People should see from across a lawn what a robot mower is doing, by a lit bar in its top cover. The cover is 2.6 mm thick there and has a slot of 102.2 x 8.2 mm with corners of about 2 mm radius. LEDs sit on a board 17 mm below the cover's outer face, in a room that must stay dry under hose jets and that is free for 124 x 24 mm round the slot's middle. The bar lies in the sun and gets wiped and knocked. Yearly need: 12,000.

The bar has to pass light, take knocks and close the slot against jets. I mould it in polycarbonate, which is far tougher than acrylic. It must be a UV-stabilised grade, since plain polycarbonate yellows and turns brittle in the sun.

The window is 102 x 8 mm at its foot, 0.1 mm smaller than the slot on each side, and 2.6 mm deep, so its face lies flush with the cover and holds no dirt. It narrows upward by 1°, for the mould and for easy entry from below. Behind it a flange 1.3 mm thick reaches 3 mm past the window all round. It sets the depth, can't be pushed out through the slot, and gives a continuous land for the adhesive that seals it. At 108 x 14 mm it stays inside the free room.

The underside is plain and ends 13 mm above the board, which lets the light of separate LEDs spread before it enters the bar.

The model, in FreeCAD:

```python
"""Status light. The cover's outer face is z = 0, with z pointing outward; the slot's middle lies at x = 0, y = 197."""

import math
import FreeCAD as App
import Part
from FreeCAD import Vector

SHELL = 2.6
LAMP_Y, LAMP = 197, (102, 8)


def lean(height, draft):
    return abs(height) * math.tan(math.radians(draft))


def oblong(x0, x1, y0, y1, z, r):
    """A rectangular wire with rounded corners at height z."""
    up = Vector(0, 0, 1)
    return Part.Wire([
        Part.makeLine(Vector(x0 + r, y0, z), Vector(x1 - r, y0, z)),
        Part.makeCircle(r, Vector(x1 - r, y0 + r, z), up, 270, 360),
        Part.makeLine(Vector(x1, y0 + r, z), Vector(x1, y1 - r, z)),
        Part.makeCircle(r, Vector(x1 - r, y1 - r, z), up, 0, 90),
        Part.makeLine(Vector(x1 - r, y1, z), Vector(x0 + r, y1, z)),
        Part.makeCircle(r, Vector(x0 + r, y1 - r, z), up, 90, 180),
        Part.makeLine(Vector(x0, y1 - r, z), Vector(x0, y0 + r, z)),
        Part.makeCircle(r, Vector(x0 + r, y0 + r, z), up, 180, 270),
    ])


def centred(x, y, size, r, z, d=0):
    """A rounded outline about (x, y), drawn in by d."""
    a, b = size[0] / 2 - d, size[1] / 2 - d
    return oblong(x - a, x + a, y - b, y + b, z, r - d)


def prism(x, y, size, r, z0, z1, draft=0, d=0):
    """An outline, drawn in by d, extruded from z0 to z1; it narrows by the draft on its way."""
    return Part.makeLoft([
        centred(x, y, size, r, z0, d),
        centred(x, y, size, r, z1, d + lean(z1 - z0, draft)),
    ], True, True)


light = prism(0, LAMP_Y, LAMP, 2, -SHELL, 0, 1)
light = light.fuse(prism(0, LAMP_Y, LAMP, 2, -SHELL - 1.3, -SHELL, 2, -3)).removeSplitter()

result = light
Part.show(result)
```
